- Carries the rotor of a servo motor, its output end and its encoder.
- Datum: axis and mounting face, z rearward, mm.
- Output: 22 h6 from z = -58, 50 usable; M8, 16 deep.
- Seal, 25 bore: z = -6.5 to 1.4.
- Front bearing: 25 bore, z = 2.5 to 17.5, held both ways. Rear bearing: 20 bore, z = 81.5 to 95.5.
- Balance disc, 36.15 bore, z = 23 to 25; core and balance ring, 36 bore, pressed on from z = 25 to 69. The core has a tab 4 wide and 1.5 high.
- Encoder hub: 8 bore, 9.5 deep, on a stub 9 long; shoulder at z = 106; M4 screw.
- Loads: 500 N across the tip, 200 N along, 10.7 N m; 3,000 rpm.
- 20,000 yearly.

Every seat steps down from one 39 mm collar, so bearings and core slide on from their own ends. The shaft is turned from heat-treated 42CrMo4 bar and its seats are ground. Three shallow nicks in the front end let the grinder drive it there.

- Worst section: the 21.5 relief at z = -8, with 500 N × 50 mm = 25 N m, or 26 MPa. Strength is ample, and the neighbours set the diameters.
- The 25 step starts at z = -8, 1.5 ahead of the seal, with a slim lead-in for its lips. That starts at 24.2, above a square step of 1.1, so the seal goes on over a sleeve that carries its lips past the step.
- The front bearing sits between a 30 shoulder and a circlip groove, so a push either way is held.
- The core's seat is 36.04 over a straight knurl, a press fit; the model shows it plain. A groove 4.1 wide and 2 deep guides the tab.
- A stub of 7.98 with a threaded centre lets one screw draw the encoder hub against its shoulder.

The model, in build123d:

```python
"""Shaft."""

import math
from build123d import *

H6_UNDER = 0.006
K5_OVER = 0.006
END_D, END_L, END_USABLE = 22 - H6_UNDER, 58, 50
END_THREAD, END_THREAD_L, END_DRILL_L, END_CONE_D = 8, 16, 22, 12.2
NICKS, NICK_FROM, NICK_TO, NICK_DEPTH = 3, 6.3, 9.3, 0.35  # V nicks in the end face, by which the grinder drives the shaft
LEAD = 0.5
RELIEF = 0.25
SLIP = 0.04
WIDE_SLIP = 0.1
PRESSED = 0.04
PITCH = {2: 0.4, 2.5: 0.45, 3: 0.5, 4: 0.7, 5: 0.8, 8: 1.25}
DRILL_POINT = 140
SEAL_RAMP = (0.4, 1.1)
FRONT_BEARING, FRONT_BEARING_Z = (25, 52, 15, 33.6), 2.5
REAR_BEARING = (20, 47, 14, 28.6)
REAR_BEARING_Z = 81.5
SHAFT_RING_D = 23.9
SHAFT_GROOVE_W = 1.3
FRONT_SHOULDER_Z = FRONT_BEARING_Z + FRONT_BEARING[2]
SPRING_Z = REAR_BEARING_Z + REAR_BEARING[2]
SHEET = 0.5
SHEETS = 74
STACK_Z = 25
STACK_L = SHEET * SHEETS
CORE_BORE = 36
TAB_W = 4
TAB_WAY_DEPTH = 2
TAB_WAY_R = 1.5
DISC_T = 2
RING_L = 7
ABUT_D, COLLAR_D, COLLAR_L, NECK_D, TAIL_D, STUB_D = 30, 39, 3, 26, 16, 8
TAIL_Z, STUB_Z, STUB_END_Z = SPRING_Z + 1, 106, 115
STUB_THREAD, STUB_THREAD_L, STUB_DRILL_L, STUB_CONE_D = 4, 9, 12, 5.5
CORE_SEAT_Z, NECK_Z = STACK_Z - DISC_T, STACK_Z + STACK_L + RING_L
UP = (Align.CENTER, Align.CENTER, Align.MIN)


def tan(degrees):
    return math.tan(math.radians(degrees))


def outline(corners):
    """A face through corners (x, y) or (x, y, radius)."""
    with BuildSketch(mode=Mode.PRIVATE) as sketch:
        with BuildLine():
            radii = [c[2] if len(c) > 2 else 0 for c in corners]
            if any(radii):
                FilletPolyline(*[c[:2] for c in corners], radius=radii, close=True)
            else:
                Polyline(*corners, close=True)
        make_face()
    face = sketch.face()
    return face if face.normal_at().Z > 0 else -face


def oblong(x0, x1, y0, y1, r=0.0):
    return [(x0, y0, r), (x1, y0, r), (x1, y1, r), (x0, y1, r)]


def section(corners):
    """A half section (radius, z), ready to revolve about Z."""
    return Plane.XZ * outline(corners)


def hole(d, depth, lead=0.0, tapped=0.0):
    """A drilled hole from z = 0 along +Z; if tapped, d is the thread's size over that length."""
    core = d - PITCH[d] if tapped else d
    wall = [(d / 2 + lead, 0), (d / 2, lead)] if lead else [(d / 2, 0)]
    wall += [(d / 2, tapped), (core / 2, tapped)] if tapped else []
    with BuildPart(mode=Mode.PRIVATE) as part:
        revolve(section([(0, 0), *wall, (core / 2, depth), (0, depth + core / 2 / tan(DRILL_POINT / 2))]), Axis.Z)
    return part.part


def downward(x, y, z):
    return Pos(x, y, z) * Rot(180, 0, 0)


def stepped(steps, start):
    """Half section of steps (diameter, z of its end, lead-in at its start, lead-in at its end); the lead-in at the start may be (radial, axial)."""
    points = []
    for d, end, first, last in steps:
        radial, axial = first if isinstance(first, tuple) else (first, first)
        points += [(d / 2 - radial, start), (d / 2, start + axial)] if first else [(d / 2, start)]
        points += [(d / 2, end - last), (d / 2 - last, end)] if last else [(d / 2, end)]
        start = end
    return points


SHAFT_PROFILE = stepped([(END_D, END_USABLE - END_L, 1, 0), (FRONT_BEARING[0] + K5_OVER, FRONT_SHOULDER_Z, SEAL_RAMP, 0), (ABUT_D, CORE_SEAT_Z - COLLAR_L, 0, 0), (COLLAR_D, CORE_SEAT_Z, LEAD, 0),
                         (CORE_BORE + PRESSED, NECK_Z, 0, 1), (NECK_D, REAR_BEARING_Z, 0, 0), (REAR_BEARING[0] + K5_OVER, TAIL_Z, 0, 0.7), (TAIL_D, STUB_Z, 0, 0), (STUB_D - SLIP / 2, STUB_END_Z, 0, LEAD)], -END_L)
SHAFT_GROOVES = [(END_D - 2 * RELIEF, END_USABLE - END_L - SHAFT_GROOVE_W), (SHAFT_RING_D, FRONT_BEARING_Z - SHAFT_GROOVE_W), (FRONT_BEARING[0] - 2 * RELIEF, FRONT_SHOULDER_Z - SHAFT_GROOVE_W),
                 (CORE_BORE - 2 * RELIEF, CORE_SEAT_Z), (REAR_BEARING[0] - 2 * RELIEF, REAR_BEARING_Z), (STUB_D - 2 * RELIEF, STUB_Z)]
TAB_WAY_W, TAB_WAY_FLOOR, TAB_WAY_Z = TAB_W + WIDE_SLIP, CORE_BORE / 2 - TAB_WAY_DEPTH, STACK_Z - TAB_WAY_R

with BuildPart() as part:
    revolve(section([(0, -END_L), *SHAFT_PROFILE, (0, STUB_END_Z)]), Axis.Z)
    for d, z in SHAFT_GROOVES:
        revolve(section(oblong(d / 2, COLLAR_D, z, z + SHAFT_GROOVE_W)), Axis.Z, mode=Mode.SUBTRACT)
    with BuildSketch(Plane.YZ.offset(TAB_WAY_FLOOR)):
        add(outline(oblong(-TAB_WAY_W / 2, TAB_WAY_W / 2, TAB_WAY_Z, NECK_Z + TAB_W, TAB_WAY_R)))
    extrude(amount=2 * TAB_WAY_DEPTH, mode=Mode.SUBTRACT)
    with Locations((0, 0, -END_L)):
        add(hole(END_THREAD, END_DRILL_L, tapped=END_THREAD_L), mode=Mode.SUBTRACT)
        Cone(END_CONE_D / 2, 0, END_CONE_D / 2 / tan(30), align=UP, mode=Mode.SUBTRACT)
    with BuildSketch(Plane.XY.offset(-END_L)):
        with PolarLocations((NICK_FROM + NICK_TO) / 2, NICKS, 180):
            SlotCenterToCenter(NICK_TO - NICK_FROM, 2 * NICK_DEPTH)
    extrude(amount=NICK_DEPTH - 0.03, taper=45, mode=Mode.SUBTRACT)
    with Locations(downward(0, 0, STUB_END_Z)):
        add(hole(STUB_THREAD, STUB_DRILL_L, tapped=STUB_THREAD_L), mode=Mode.SUBTRACT)
        Cone(STUB_CONE_D / 2, 0, STUB_CONE_D / 2 / tan(30), align=UP, mode=Mode.SUBTRACT)

result = part.part
```
